Front half of a tabletop robot's body shell, white, 10,000 a year. Heights are from the table, depths ahead of the wheel axle, in mm.

It meets the rear cover at depth 20, where the body is 185 wide at height 38 and about 146 at the top, 136 high. The rear cover has two windows on each flank, at heights 26 and 84, with catching edges 5.8 behind the seam. Five ribs on each of its flanks, between heights 18 and 92, reach 5 forward of the seam, 0.1 inside this shell's wall. The floor plate, 140 wide, reaches depth 67.

The shell slides on from the front, past two shoulder drums 53 across. Their axes are 51.5 to each side at depth 27, from height 105 to 135, and they carry arms that swing 85° forward.

Behind the shell are a presence sensor with a 12 lens at height 123 (board at depth 50, screws 20 apart) and a lamp at height 85.5 that must show through without a hole. People grip the flanks to lift 25 N. Moulds have slides but no lifters.

The arms swing forward, so the cover's top corners are scooped out and open forward. The scoops clear the shoulders only: at 85°, an arm that hangs straight down would run about 8 mm into the chest below them. The controller's programmer is therefore asked to have a hanging arm lifted outward by 15° before it swings forward. At the elbow, 52 mm below the shoulder's middle, that takes the arm 52 × sin 15° = 13 mm away from the chest, so it passes with about 5 mm to spare. Openings 0.8 mm clear of the drums run back to the seam, so that the cover can slide on past them.

It is white ABS, injection moulded, with a 2.5 mm wall. The inside creases of the scoops have a 1.25 mm radius.

Four hooks, 6.7 mm wide, stand on the rim and snap into the rear cover's windows. Each catches by 0.5 mm. A grip on the flanks could press them in by that much, so the rear cover's ribs must back the wall beside them. The hooks' roots run forward as thickened wall, so they bend beyond the seam and not in the visible skin. Two slides form the barbs.

A conical dimple behind the chest thins the wall to about 1 mm, and the lamp glows through unbroken plastic. Two bosses inside take the sensor's screws, behind a shallow recess round its lens. Fine 1.5 mm holes lie in the belly and the lower corners.

The part in CadQuery (millimetres):

```python
"""Front cover. z is the height from the table; y runs rearward from the wheel axle, so a depth of 20 is y = -20."""

import math
import cadquery as cq

SWING_X, SWING_Y, SHOULDER_Z = 51.5, -27, 123
WALL = 2.5
DRAFT = 0.75
SMALL_PILOT = 1.6
SMALL_BOSS = 4.4
BARB = 0.5
SEAM_Y = -20  # between front and rear cover
TORSO = ((2.5, -62, 62, -61, 55, 3, 2.5), (5.5, -74, 74, -71, 66, 3, 2.5), (10.5, -82.5, 82.5, -78, 74, 3, 2.5), (20, -89, 89, -82.5, 79.5, 3, 2.5),
         (38, -92.5, 92.5, -84, 82, 3, 2.5), (70, -88, 88, -82, 75, 2.9, 2.4), (100, -79, 79, -73, 61, 2.8, 2.3), (122, -74.5, 74.5, -63, 50, 2.9, 1.95),
         (141, -72, 72, -56, 41, 3, 1.7))
TORSO_TOP = 135.7
SCOOP = ((27, 32, 69, 106.5, 138, 2.4, 2.4), (42, 30, 73, 104.5, 140, 2.3, 2.3), (52, 28, 76, 101.5, 142, 2.3, 2.2), (64, 26, 78, 95.5, 145, 2.3, 2.1),
         (84, 22, 80, 79, 151, 2.3, 2))  # the hollow in which each shoulder link lies, opening forward
LINK_R = 26.5
LINK_BOTTOM = -18
PIR_Z, PIR_D, PIR_Y, PIR_SCREWS = 123, 12, -50, 20
SHIELD_W, SHIELD_BOTTOM = 22, 109.5
LIGHT_Z = 85.5
PINHOLE_D, BELLY_HOLES_X, BELLY_HOLES_Z = 1.5, 8.5, 37.5
VENT_PITCH, VENT_ROWS = 3.6, ((13, 50, 5), (16.5, 48.2, 7), (20, 53.6, 6), (23.5, 62.6, 4))  # z, first x and number of the vents at each lower corner
SOLE = (70, -67, 63)
SIDE_SNAPS = ((88.3, 26, -10.5), (81.4, 84, 18.5))  # place and slope of the inner wall


def tan(degrees):
    return math.tan(math.radians(degrees))


def rib(xs, width, zs):
    """A block that has these sizes at its top and grows toward its root."""
    length = zs[1] - zs[0]
    grow = length * tan(DRAFT)
    return (
        cq.Workplane("XY", origin=(sum(xs) / 2, 0, zs[0]))
        .rect(xs[1] - xs[0] + 2 * grow, width + 2 * grow)
        .extrude(length, taper=DRAFT)
    )


def peg(root, tip, d, draft=DRAFT):
    """A round boss or cored hole of diameter d at its tip, growing toward its root."""
    way = cq.Vector(tip) - cq.Vector(root)
    return cq.Solid.makeCone(d / 2 + way.Length * tan(draft), d / 2, way.Length, cq.Vector(root), way)


def is_crease(edge, *solids):
    """Whether the edge lies where the surfaces of the solids meet."""
    middle = cq.Vertex.makeVertex(*edge.positionAt(0.5).toTuple())
    return all(solid.Shells()[0].distance(middle) < 0.01 for solid in solids)


def outline(z, x0, x1, y0, y1, before, behind, mid, lean=0, side=0):
    """A rounded outline at height z, widest at y = mid, leaning in from there for draft. With side, that half only, run a little past mid."""
    x, half, edges, steps = (x0 + x1) / 2, (x1 - x0) / 2, [], 14
    for deep, power in [(y0 - mid, before)] * (side < 1) + [(y1 - mid, behind)] * (side > -1):
        inward = min(lean * abs(deep), 0.6 * half)
        turns = [k * math.pi / 400 for k in range(401)]
        rise = [math.sin(t) ** (2 / power) if 0 < k < 400 else 0 for k, t in enumerate(turns)]
        fine = [cq.Vector(x + (half - inward * r) * math.copysign(abs(math.cos(t)) ** (2 / power), math.cos(t)), mid + deep * r, z)
                for t, r in zip(turns, rise)]
        run = [0]
        for a, b in zip(fine, fine[1:]):
            run.append(run[-1] + (b - a).Length)
        points = [fine[0]]
        for k in range(1, steps):
            s = run[-1] * k / steps
            i = sum(length <= s for length in run) - 1
            points.append(fine[i] + (fine[i + 1] - fine[i]) * ((s - run[i]) / (run[i + 1] - run[i])))
        points.append(fine[-1])
        ways = [cq.Vector(-inward, way * deep, 0).normalized() * (run[-1] / steps) for way in (1, -1)]
        if side:
            points = [points[0] - ways[0], *points, points[-1] + ways[1]]
        edges.append(cq.Edge.makeSpline(points, tangents=ways, parameters=list(range(len(points))), scale=False))
    if side:
        edges.append(cq.Edge.makeLine(points[-1], points[0]))
    return cq.Wire.assembleEdges(edges)


def even(rows, count):
    """Rows at even steps, on curves that pass through the given ones and never overshoot them."""
    steps = [math.hypot(b[0] - a[0], max(abs(v - u) for u, v in zip(a[1:5], b[1:5]))) for a, b in zip(rows, rows[1:])]
    rates = [[(v - u) / h for u, v in zip(a, b)] for a, b, h in zip(rows, rows[1:], steps)]
    slopes = [rates[0], *([2 * p * q / (p + q) if p * q > 0 else 0 for p, q in zip(a, b)] for a, b in zip(rates, rates[1:])), rates[-1]]
    out = []
    for i in range(count):
        s, k = i * sum(steps) / (count - 1), 0
        while k < len(steps) - 1 and s > steps[k]:
            s, k = s - steps[k], k + 1
        t, h = s / steps[k], steps[k]
        out.append([(1 + 2 * t) * (1 - t) ** 2 * a + t * (1 - t) ** 2 * h * p + t * t * (3 - 2 * t) * b + t * t * (t - 1) * h * q
                    for a, b, p, q in zip(rows[k], rows[k + 1], slopes[k], slopes[k + 1])])
    return out


def skin(rows, wall=0, mid=0, side=0, draft=1.5, count=12):
    """A smooth solid along z through the rows; with wall, the room that far inside it."""
    rows, wires, outward = even(rows, count), [], (-1, 1, -1, 1)
    for k, (z, *sides, before, behind) in enumerate(rows):
        a, b = rows[max(k - 1, 0)], rows[min(k + 1, count - 1)]
        slopes = [(b[i] - a[i]) / (b[0] - a[0]) * way for i, way in enumerate(outward, 1)]
        shift = wall * math.sin(math.atan(sum(slopes) / 4))
        sides = [v - way * (wall * math.hypot(1, s) - shift * s) for v, s, way in zip(sides, slopes, outward)]
        lean = tan(draft) * min(math.hypot(1, max(map(abs, slopes[:2]))), 4)
        wires.append(outline(z + shift, *sides, before, behind, sum(sides[2:]) / 2 if mid is None else mid, lean, side))
    return cq.Solid.makeLoft(wires)


def latch(at, reach, width, lean=0):
    """A snap hook that stands on a cover's rim. at: on the inner wall, x outward, z toward the other cover, whose wall has come in by lean at the catch."""
    profile = [(-1.4 - lean, 0), (-0.15, 0), (-0.15 - lean, reach), (BARB - lean, reach), (BARB - lean, reach + 0.5), (-0.35 - lean, reach + 2.2), (-1.25 - lean, reach + 2.2)]
    hook = (
        cq.Workplane("XZ")
        .polyline(profile)
        .close()
        .extrude(width, both=True)
        .intersect(rib((-4, 4), width - 0.3, (-1, reach + 3)))
    )
    return cq.Workplane(obj=hook.val().moved(at))


def latch_root(at, width, lean=0, depth=16):
    root = rib((-1.55 - lean, 3), width + 0.5, (-depth, 0.5))
    return cq.Workplane(obj=root.val().moved(at))


BODY_LATCHES = [
    (cq.Location(cq.Plane((s * x, SEAM_Y, z), (s * math.cos(math.radians(slope)), 0, math.sin(math.radians(slope))), (0, 1, 0))), 6, 7, 0.2)
    for x, z, slope in SIDE_SNAPS
    for s in (1, -1)
]


def shield(wall=0):
    """The shallow recess round the presence sensor."""
    r, bottom, top, length = SHIELD_W / 2 + wall, SHIELD_BOTTOM - wall, 160, 25
    grow = length * tan(3)
    section = cq.Sketch().rect(top - bottom + 2 * grow, 2 * (r + grow)).vertices().fillet(r - 2 + grow)
    floor = cq.Plane((0, -64 + wall * 1.03, SHIELD_BOTTOM), (1, 0, 0), (0, -1, tan(14)))
    return (
        cq.Workplane("ZX", origin=(0, -75, (bottom + top) / 2))
        .placeSketch(section)
        .extrude(length, taper=3)
        .intersect(cq.Workplane(floor).rect(200, 200).extrude(100))
    )


def scoops(wall=0):
    scoop = skin(SCOOP, -wall, None, 0, 0, 7).moved(cq.Location(cq.Plane.named("XZ")))
    return scoop, scoop.mirror("YZ")


def torso_form(wall=0):
    """The outside of the front cover, or the room in it."""
    left, right = scoops(wall)
    form = cq.Workplane(obj=skin(TORSO, wall, SEAM_Y, -1, count=16))
    return form.cut(left).cut(right).cut(shield(wall))


def above_torso(lean=0.6):
    plane = cq.Plane((0, SEAM_Y, TORSO_TOP), (1, 0, 0), (0, -tan(lean), 1))
    return cq.Workplane(plane).rect(300, 300).extrude(80)


def sole_form(gap, z0, z1):
    half, front, rear = SOLE
    wire = outline(z0, -half - gap, half + gap, front - gap, rear + gap, 3.1, 2.6, SEAM_Y, tan(3))
    return cq.Solid.extrudeLinear(wire, [], cq.Vector(0, 0, z1 - z0))


def link_rooms(gap=0.8):
    """Where the shoulder links turn. The front cover slides on over them."""
    r, low = LINK_R + gap, LINK_BOTTOM - gap
    half = (
        cq.Workplane("XZ")
        .moveTo(0, low - 5)
        .lineTo(r - 9.8, low - 5)
        .lineTo(r - 9.1, low)
        .threePointArc((r - 2.7, low + 8.4), (r, 0))
        .threePointArc((r - 0.45, 6), (r - 2, 15))
        .lineTo(0, 15)
    )
    whole = (
        half.lineTo(-(r - 2), 15)
        .threePointArc((-(r - 0.45), 6), (-r, 0))
        .threePointArc((-(r - 2.7), low + 8.4), (-(r - 9.1), low))
        .lineTo(-(r - 9.8), low - 5)
        .close()
        .val()
    )
    turn = (
        cq.Workplane("XZ")
        .moveTo(0, low - 5)
        .lineTo(r - 9.8, low - 5)
        .lineTo(r - 9.1, low)
        .threePointArc((r - 2.7, low + 8.4), (r, 0))
        .threePointArc((r - 0.45, 6), (r - 2, 15))
        .lineTo(0, 15)
        .close()
        .revolve(180, (0, 0, 0), (0, -1, 0))
    )
    way_in = cq.Solid.makeLoft([whole, whole.scale(1.04).translate(cq.Vector(0, 16, 0))], True)
    room = turn.union(cq.Workplane(obj=way_in))
    return [room.translate((s * SWING_X, SWING_Y, SHOULDER_Z)) for s in (1, -1)]


def pir_hole():
    return peg((0, -70, PIR_Z), (0, -55, PIR_Z), PIR_D)


def light_dimple():
    """Leaves a wall thin enough for the chest light to glow through."""
    middle, way = cq.Vector(0, -75, LIGHT_Z), cq.Vector(0, -1, tan(16)).normalized()
    return peg(middle - way, middle + way * 2, 13, 45)


def pinholes():
    """Two in the belly, and a field of vents at each lower corner."""
    places = [(BELLY_HOLES_X, BELLY_HOLES_Z), *((x + k * VENT_PITCH, z) for z, x, count in VENT_ROWS for k in range(count))]
    return (
        cq.Workplane("XZ", origin=(0, -50, 0))
        .pushPoints([(s * x, z) for x, z in places for s in (1, -1)])
        .circle(PINHOLE_D / 2)
        .extrude(40)
    )


room = torso_form(WALL)
for x in (-PIR_SCREWS / 2, PIR_SCREWS / 2):
    room = room.cut(peg((x, -66, PIR_Z), (x, PIR_Y, PIR_Z), SMALL_BOSS))
for at, _, width, lean in BODY_LATCHES:
    room = room.cut(latch_root(at, width, lean, 60))

behind_seam = cq.Workplane("ZX", origin=(0, SEAM_Y, 0)).rect(400, 400).extrude(50)
cover = torso_form().cut(behind_seam).cut(room)
for tool in (above_torso(), sole_form(0.2, 0, 9), *link_rooms(), pir_hole()):
    cover = cover.cut(tool)

inside = skin(TORSO, WALL, SEAM_Y, -1, count=16)
for scoop in scoops(WALL):
    cover = cover.edges().filter(lambda edge: is_crease(edge, scoop, inside)).fillet(WALL / 2)

pilots = (
    cq.Workplane("XZ", origin=(0, PIR_Y, PIR_Z))
    .pushPoints([(-PIR_SCREWS / 2, 0), (PIR_SCREWS / 2, 0)])
    .circle(SMALL_PILOT / 2)
    .extrude(8)
)
cover = cover.cut(pilots).cut(light_dimple()).cut(pinholes())
for snap in BODY_LATCHES:
    cover = cover.union(latch(*snap))

result = cover
```
